A paint robot's base is kept under clean air so that solvent vapour stays out. Its cable plate is taken off for service, and the joint must seal again each time.

- Plate: flat aluminium, 336 × 210 mm, corners 10 mm.
- Opposite face: machined iron, with an opening of 290 × 160 mm, corners 15 mm, on the same centre.
- Ten M6 screws, from that centre: (±156, ±93), (±52, ±93), (±156, 0) mm. Their tapped holes are 18 mm deep in an iron wall of 14 mm, so they open into the base; the threads are set in anaerobic compound.
- Overpressure inside: up to 100 mbar.
- Paint solvents outside. Nothing that contains silicone is allowed near the booth.
- The plate's design allows 1.6 mm between the faces when tightened.
- 600 a year, plus spares.

Solvent and the ban on silicone point to FKM sheet. It bears hydrocarbons such as xylene, but ketones and esters, which many thinners contain, swell it badly. Only its outer edge, 1.6 mm high, meets splashes and vapour, so FKM will do here. That edge must not be soaked in thinner when the robot is cleaned, and a gasket found swollen or soft when the plate is off is replaced. The pressure is low, so a flat gasket does, and a machined groove with a cord is not needed.

Sheet of 2 mm, closed to 1.6 mm, is squeezed by 20%. That takes up small unevenness between screws that stand up to 104 mm apart.

The gasket fills the whole land, 23 mm wide at the sides and 25 mm at top and bottom. It follows the plate's outline, so it can be laid in place by its edges. The screw holes are 6.6 mm and leave at least 7 mm of unbroken rubber toward the opening, so little air can creep across the faces to the screws. Air also comes along their threads, which open into the base, and no gasket stops it there: each time the plate goes back, the threads are cleaned and set in fresh anaerobic compound. Outline, window and holes are cut in one stroke on a steel-rule die, which is cheap enough for this number and repeats well for spares.

The model, in build123d:

```python
"""Entry gasket."""

from dataclasses import dataclass
from build123d import *

def corners(dx, dy, x=0, y=0):
    return [(x + i * dx, y + j * dy) for i, j in ((1, 1), (-1, 1), (-1, -1), (1, -1))]


def across_y(half):
    return half + [(-x, y) for x, y in reversed(half) if x]


def top(z):
    return Plane.XY.offset(z)


def steps(z, *lengths):
    """A stepped outline as (radius, z), from z onward; each length is (diameter, the z where it ends)."""
    points = []
    for diameter, end in lengths:
        points += [(diameter / 2, z), (diameter / 2, end)]
        z = end
    return points


@dataclass
class Holes:
    """Like holes in one face. thread is the tapped depth, head a counterbore's diameter and depth."""
    face: Plane
    spots: list
    d: float
    depth: float
    through: bool = True
    thread: float = 0
    head: tuple = ()
    countersink: float = 0
    reamed: bool = False

    @property
    def drill(self):
        return THREADS[self.d][1] if self.thread else self.d


G1_8, G1_4 = 9.728, 13.157
THREADS = {3: (0.5, 2.5), 4: (0.7, 3.3), 5: (0.8, 4.2), 6: (1, 5), 8: (1.25, 6.8), 10: (1.5, 8.5), 12: (1.75, 10.2),
           16: (2, 14), 20: (2.5, 17.5), G1_8: (0.907, 8.8), G1_4: (1.337, 11.8)}
CLEARANCE = {3: 3.4, 4: 4.5, 5: 5.5, 6: 6.6, 8: 9, 10: 11, 12: 13.5, 16: 17.5, 20: 22}
GASKET = 2
ENTRY_PLATE = (336, 210, 10)
ENTRY_WINDOW = (290, 160, 15)
ENTRY_SPOTS = corners(156, 93) + corners(52, 93) + across_y([(156, 0)])


def outline(points, plane=Plane.XY):
    return plane * Face(Wire.make_polygon([Vector(*p) for p in points]))


def rounded(size, plane=Plane.XY, at=(0, 0)):
    with BuildSketch(plane) as sketch:
        with Locations(at):
            RectangleRounded(*size)
    return sketch.sketch.face()


def drill(*patterns):
    for holes in patterns:
        lengths = [(holes.head[0], -holes.head[1])] if holes.head else []
        lengths += [(holes.d, -holes.thread)] if holes.thread else []
        lengths += [(holes.drill, -holes.depth)] if holes.depth > holes.thread else []
        wall = steps(0, *lengths)
        if holes.countersink:
            wall[:1] = [(holes.countersink / 2, 0), (holes.d / 2, (holes.d - holes.countersink) / 2)]
        cutter = Solid.revolve(outline([(0, 0.5), (wall[0][0], 0.5), *wall[not holes.countersink:], (0, -holes.depth)], Plane.XZ), 360, Axis.Z)
        with Locations(*[holes.face.location * Pos(*spot) for spot in holes.spots]):
            add(cutter, mode=Mode.SUBTRACT)


edge = rounded(ENTRY_PLATE)
thickness = GASKET
spots = ENTRY_SPOTS
hole = CLEARANCE[6]
window = rounded(ENTRY_WINDOW)

with BuildPart() as plate:
    extrude(edge, thickness, dir=(0, 0, 1))
    if window:
        extrude(window, thickness, dir=(0, 0, 1), mode=Mode.SUBTRACT)
    drill(Holes(top(thickness), spots, hole, thickness))

result = plate.part
```
